Two hoops stiffen the box-shaped chamber of a vacuum oven against the atmosphere. This part is the upright side of a hoop, on a side wall.

- Chamber, of 304 stainless: outside 351.8 high, with corner radii of 18.4; inside 415 × 345.
- Each hoop carries a 144 wide band of wall: 0.101 MPa × 144 = 14.5 N/mm.
- The hoop's roof and floor sides meet this part on a 45° mitre at the chamber's corners. Their outer webs, 3.04 thick, run over its ends.
- Lagging boards rest on the hoops, 20 from the wall; heater terminals with their cover need 19.1 of that.
- The hoops are centred 180 apart, with a heat-spreading plate 142 wide between them.
- Walls reach 265 °C.
- Four per oven, 2400 a year.

A hoop round a box is bent hardest at its corners: 14.5 × (415² − 415 × 345 + 345²) ÷ 12 = 179 N·m, against about 37 N·m halfway up the side. The rib's shape follows from that.

It is a channel, 30 wide and 20 high, open to the chamber, so that wall and channel together form a closed box. Toward the ends the legs deepen to follow the chamber's 18.4 radius round to the 45° mitre. The hoop thus keeps touching the wall through the corner and is welded to its neighbour over a long slanting edge. The web runs on as a tongue 17.8 wide, which ends under the neighbour's web. The corners are still to be proved under vacuum.

At 30 wide the ribs leave 150 between them, 4 clear at each side of the spreading plate.

The material is 3.04 mm 304 stainless, which welds to a stainless chamber and expands with it. Curves and mitres are laser-cut in the flat, before folding. The rib is passivated after welding.

The part in CadQuery (millimetres):

```python
"""Short rib."""

import math

import cadquery as cq

T_RIB = 3.04
T_WALL = 3.42
CHAMBER_HEIGHT = 345
CHAMBER_RADIUS = 15
WALL_Z = CHAMBER_HEIGHT / 2 + T_WALL
RIB_WIDTH = 30
RIB_HEIGHT = 20
WOOL_Z = WALL_Z + RIB_HEIGHT


def hoop_rib(reach, tongue):
    """A side of a hoop. Its legs follow the chamber's corners to a mitre, and its web runs on by tongue to meet its neighbour's."""
    outer, corner, half = 2 * T_RIB, CHAMBER_RADIUS + T_WALL, RIB_WIDTH / 2
    end, depth = reach - outer, RIB_HEIGHT + corner

    # folded channel
    base = cq.Workplane("XY", origin=(0, 0, -depth))
    inside = (
        base.box(2 * end, RIB_WIDTH - 2 * T_RIB, depth - T_RIB, centered=(True, True, False))
        .edges("|X and >Z")
        .fillet(outer - T_RIB)
    )
    channel = (
        base.box(2 * end, RIB_WIDTH, depth, centered=(True, True, False))
        .edges("|X and >Z")
        .fillet(outer)
        .cut(inside)
    )

    # side view of the legs: chamber corners running out to the 45 degree mitres
    def on_corner(side, angle):
        a = math.radians(angle)
        return side * (reach - depth + corner * math.cos(a)), -depth + corner * math.sin(a)

    outline = (
        cq.Workplane("XZ")
        .moveTo(-reach, 0)
        .lineTo(reach, 0)
        .lineTo(*on_corner(1, 45))
        .threePointArc(on_corner(1, 67.5), (reach - depth, -RIB_HEIGHT))
        .lineTo(-(reach - depth), -RIB_HEIGHT)
        .threePointArc(on_corner(-1, 67.5), on_corner(-1, 45))
        .close()
        .extrude(half, both=True)
    )

    web = cq.Workplane("XY").rect(2 * (end + tongue), RIB_WIDTH - 2 * outer).extrude(-T_RIB)
    return channel.intersect(outline).union(web)


result = hoop_rib(WOOL_Z, T_RIB)
```
